The carrying handle of a pool cleaner slides along a slot in each side of the body and must lock in four places. The user frees it with one finger.

From the middle of the slot; depths are from the machine's middle plane:
- Handle pivot: 12 mm stub, end at depth 143.2, flange at 152.8.
- Places: 13 and 37 mm to each side. The outer ones need 4 mm of freedom inward, as the handle can also be set diagonally, which slants the stub by 13°.
- Guide behind: inner face at depth 142.6, with a trough to 137.8 for the end of a slanted stub; about 92 mm wide, floor 27.8 mm below the slot's axis. Its two snap barbs, 3 mm wide and 5 mm high, reach out to the side wall 21 mm to each side and 24 mm below the axis.
- Side wall: inner face at depth 156 below the slot, and 153 beside the opening for the finger.
- Opening for the finger: 32.8 mm wide, in the deck above, its floor at 13.5 mm. There stands a 6 mm spring, 16 mm long when fitted, at depth 154; about 10 N pressed.
- Stroke: 6 mm down.
- Pulled along by the handle, the pivot pushes sideways with up to 85 N.
- Wet; 60,000 a year.

One moulding can be both button and lock: a comb lies behind the slot, and the button stands on top of it. Acetal slides on the body without grease.

The comb is 2.8 mm thick, with four round-bottomed seats 13 mm wide, the outer two 4 mm longer. At rest the teeth between them overlap the stub by 5.5 mm. Pressed 6 mm, they pass 0.5 mm beneath it. The narrowest tooth is 7 mm wide; 85 N at its tip gives less than 21 N/mm², well within acetal's strength. Only a 2 mm strip at each end ties the comb to the button; under a sideways pull the strips bend by about 0.5 mm, until the comb rests against the guide, which takes the load.

The button is 32 mm wide and hollow, and the spring pushes up under its 2.5 mm roof. Small pads reach out from the comb and slide on the side wall, so it can't tip. Fifteen raised dots give a wet finger grip. The mould parts at the comb's face, with one slide for the dots.

CAD program (CadQuery, mm):

```python
"""Handle latch."""

import math
import cadquery as cq

DRAFT, FINE, SHUT = 1.0, 0.6, 4  # degrees: usual, on deep or fitting walls, and at edges along which the mould's halves shut on each other
HANDLE_X = 37
HANDLE_Z = 199
SEATS = ((33, HANDLE_X), (13, 13))  # on each side of the middle; the outer ones are long, for the diagonal setting
SPRING_FITTED = 16
BARB_X = 21
BARB_Z = 175
COMB_Y0 = 143
COMB_Y1 = 145.8
TRAY_RIM = 155.8
BUTTON_X = 16
BUTTON_Z = 231
BUTTON_FLOOR = 212.5
BUTTON_TRAVEL = 6
STUB_D = 12


def tan(degrees):
    return math.tan(math.radians(degrees))


def block(x0, x1, y0, y1, z0, z1):
    return cq.Workplane("XY", origin=(x0, y0, z0)).box(x1 - x0, y1 - y0, z1 - z0, centered=False)


def button_rim(y):
    """The height at y of a button's lower edge, which stops on the ledge of the upper body."""
    return BUTTON_FLOOR + BUTTON_TRAVEL + (y - 153) * tan(SHUT)


def button_section(y, inset, rim):
    """A button's outline at y, from its lower edge at rim."""
    top = BUTTON_Z + 0.2 - inset
    outline = cq.Sketch().rect(2 * (BUTTON_X - inset), top - rim).vertices().fillet(1.5 - inset)
    return outline.moved(cq.Location(cq.Vector(0, (rim + top) / 2, COMB_Y0 - y)))


def make_handle_latch():
    """A button with a comb whose four seats hold the pivot; pressed down, it lets the pivot slide. The comb stands far enough in for a handle set diagonally.
    x runs along the slot from its middle, y is the depth from the machine's middle plane, and the slot's axis lies at z = 199."""
    r, deep, shoulder = STUB_D / 2 + 0.5, STUB_D / 2 + 0.2, BUTTON_X + 2.2
    thick = COMB_Y1 - COMB_Y0

    # the comb: a wide plate with rounded corners, a tongue below it and shoulders above it
    waist = BARB_X - 3.4
    slope = math.atan2(188 - 186, 45.5 - waist)
    keel = 186 - waist * math.tan(slope)
    setback = 2 * math.tan((math.pi / 2 - slope) / 2)
    corner_x, corner_z = 45.5 - setback * math.cos(slope), 188 - setback * math.sin(slope)
    plate = (
        cq.Workplane("XZ", origin=(0, COMB_Y1, 0))
        .moveTo(0, keel)
        .lineTo(corner_x, corner_z)
        .tangentArcPoint((45.5, 188 + setback), relative=False)
        .lineTo(45.5, 212)
        .tangentArcPoint((41.5, 216), relative=False)
        .lineTo(-41.5, 216)
        .tangentArcPoint((-45.5, 212), relative=False)
        .lineTo(-45.5, 188 + setback)
        .tangentArcPoint((-corner_x, corner_z), relative=False)
        .close()
        .extrude(thick, taper=DRAFT)
    )
    tongue = (
        cq.Workplane("XZ", origin=(0, COMB_Y1, 0))
        .moveTo(5 - BARB_X, BARB_Z + 3.6)
        .lineTo(BARB_X - 5, BARB_Z + 3.6)
        .lineTo(BARB_X - 1.8, 193.4)
        .lineTo(1.8 - BARB_X, 193.4)
        .close()
        .extrude(thick, taper=DRAFT)
    )
    shoulders = (
        cq.Workplane("XZ", origin=(0, COMB_Y1, 211))
        .rect(2 * shoulder, 22)
        .extrude(thick, taper=DRAFT)
    )
    latch = (
        plate.union(tongue)
        .union(shoulders)
        .cut(block(-HANDLE_X - r, HANDLE_X + r, 140, 160, HANDLE_Z - 0.5, HANDLE_Z + deep + BUTTON_TRAVEL + 0.4))
        .cut(block(-13.7, 13.7, 140, 160, 205, BUTTON_Z))
    )
    for a, b in SEATS:
        seat = block(a - r, b + r, 140, 160, HANDLE_Z - deep, HANDLE_Z + 1).edges("|Y and <Z").fillet(5.6)
        latch = latch.cut(seat).cut(seat.mirror("YZ"))

    # the hollow button
    button = (
        cq.Workplane("XZ", origin=(0, COMB_Y0, 0))
        .placeSketch(
            button_section(COMB_Y0, 0.05, button_rim(COMB_Y1) + 0.05),
            button_section(COMB_Y1, 0, button_rim(COMB_Y1)),
            button_section(160, 0.2, button_rim(160)),
            button_section(161.5, 1.1, button_rim(160) + 0.9),
        )
        .loft(ruled=True)
    )
    hollow_top, widening = BUTTON_FLOOR + SPRING_FITTED, 19 * tan(FINE)
    hollow = (
        cq.Workplane("ZX", origin=(0, 140, (210 + hollow_top) / 2))
        .rect(hollow_top - 210 + 2 * widening, 26.8 + 2 * widening)
        .extrude(19, taper=FINE)
        .edges("not <Y")
        .fillet(1.2)
    )
    latch = latch.union(button.cut(hollow))

    # slide on the side wall
    x = (13.7 + shoulder) / 2
    slides = (
        cq.Workplane("ZX", origin=(0, COMB_Y1, 0))
        .pushPoints([(219, -x), (219, x)])
        .rect(6, shoulder - 13.7)
        .extrude(152.5 - COMB_Y1, taper=DRAFT)
    )
    feet = (
        cq.Workplane("ZX", origin=(0, COMB_Y1, 0))
        .pushPoints([(BARB_Z + 6.5, -8.2), (BARB_Z + 6.5, 8.2)])
        .rect(5, 2.4)
        .extrude(TRAY_RIM - COMB_Y1, taper=DRAFT)
    )

    # the spring's seat
    spring_seat = (
        cq.Workplane("XZ", origin=(0, 160, 0))
        .pushPoints([(-4.3, 227.75), (4.3, 227.75)])
        .rect(1.8, 3.5)
        .extrude(12, taper=DRAFT)
    )

    # grip dots
    dot = cq.Solid.makeCone(1.1, 1.1 - 0.85 * tan(30), 0.85)
    dots = (
        cq.Workplane("XY", origin=(0, 152.3, BUTTON_Z - 0.5))
        .rarray(5, 4.3, 5, 3)
        .eachpoint(lambda loc: dot.moved(loc), useLocalCoordinates=True)
    )
    return latch.union(slides).union(feet).union(spring_seat).union(dots)


result = make_handle_latch()
```
